Please design the cover for a brush roller's belt drive: 200 a year, in dust and hair under a cleaning robot. It keeps dirt, fingers and loose leads off the belt.

Datum: the roller's axis at the outer face of the steel plate that carries the drive. The motor's axis is 107.4 away and moves 2.5 either way to tension the belt.

- At the roller: a bearing flange 48 in diameter and 4 high, a belt 40 across over its pulley and 13.5 to 22.5 above the plate, and a shaft end 33 above it.
- At the motor: four M3 button heads, 5.7 in diameter, on a 31 square in line with the belt. They move with the motor.
- Between the belt's strands: two posts 35 high with M3 threads in their ends, 50 and 78 from the roller's axis on the line to the motor.

The plate ends in a level edge 24 below the roller's axis, and the line to the motor rises at 35°. A fixed edge lies 39 above the plate. There is no load but handling.

A shallow pan with one open side suits vacuum forming. I form it from 2 mm ABS over a simple plug, trim it square and drill it in a jig. At 200 a year an injection mould would not pay.

The outline wraps two circles. At the roller the inside radius is 25, which clears the 24 mm radius of the bearing flange. At the motor it is 28, because the screw heads reach 26.6 when the motor is at the end of its slots.

The walls taper 4° so that the part leaves the plug. At the belt's outer edge the roller end has still 23.4 inside, against 20 for the belt. The inside is 35 deep, so the roof rests on the posts and clears the shaft end by 2. With a 1.5 wall the top lies at 36.5, below the fixed edge. Two 3.4 holes take the screws. These must have button heads, which are 1.65 high and end at 38.15, or at 38.65 where the roof keeps the sheet's full 2 mm; cap heads, 3 high, would strike the edge. The rim stops 0.2 short of the plate, so that the roof seats first.

Below the roller's axis the plate ends at 24 and the guard's inside at 25, which alone would leave a slit 1 wide and 14 long, close to the floor. A smaller radius can't close it, because the bearing flange reaches 24 too. So I stick a strip of soft foam tape 1.5 thick, 4 wide and 20 long inside the rim at that place. The bearing flange squeezes it to 1 at the rim and to 0.7 at the flange's outer face, and it reaches 3 past each end of the slit.

The part in CadQuery (millimetres):

```python
"""Belt guard."""

import math
import cadquery as cq

SIDES = (1, -1)
CLEAR = {3: 3.4, 4: 4.5, 5: 5.5, 6: 6.6, 8: 8.4}  # ISO 273 clearance holes
THIN = 1.5
LAP = 0.2
BELT_CENTRES = 107.4
GUARD_RADII, GUARD_DEEP, GUARD_DRAFT, GUARD_POSTS = (25, 28), 35, 4, ((-50, 0), (-78, 0))


def sin(degrees):
    return math.sin(math.radians(degrees))


def cos(degrees):
    return math.cos(math.radians(degrees))


def tan(degrees):
    return math.tan(math.radians(degrees))


def outline(plane, large, small):
    """The outline round two circles: the roller's lies at the origin, the motor's along -x."""
    wrap = math.degrees(math.asin((large - small) / BELT_CENTRES))
    a, b, c, d = ((x - r * sin(wrap), s * r * cos(wrap)) for x, r in ((0, large), (-BELT_CENTRES, small)) for s in SIDES)
    return (
        plane.moveTo(*b)
        .threePointArc((large, 0), a)
        .lineTo(*c)
        .threePointArc((-BELT_CENTRES - small, 0), d)
        .close()
    )


def guard_form(wall, below=0):
    radii = (r + wall + below * tan(GUARD_DRAFT) for r in GUARD_RADII)
    return (
        outline(cq.Workplane("XY", origin=(0, 0, -below)), *radii)
        .extrude(below + GUARD_DEEP + wall, taper=GUARD_DRAFT)
        .faces(">Z")
        .edges()
        .fillet(5 + wall)
    )


guard = (
    guard_form(THIN, -LAP)
    .cut(guard_form(0))  # foam tape inside the rim closes the slit below the plate's edge
    .faces(">Z")
    .workplane(origin=(0, 0, 0))
    .pushPoints(GUARD_POSTS)
    .hole(CLEAR[3])
)

result = guard
```
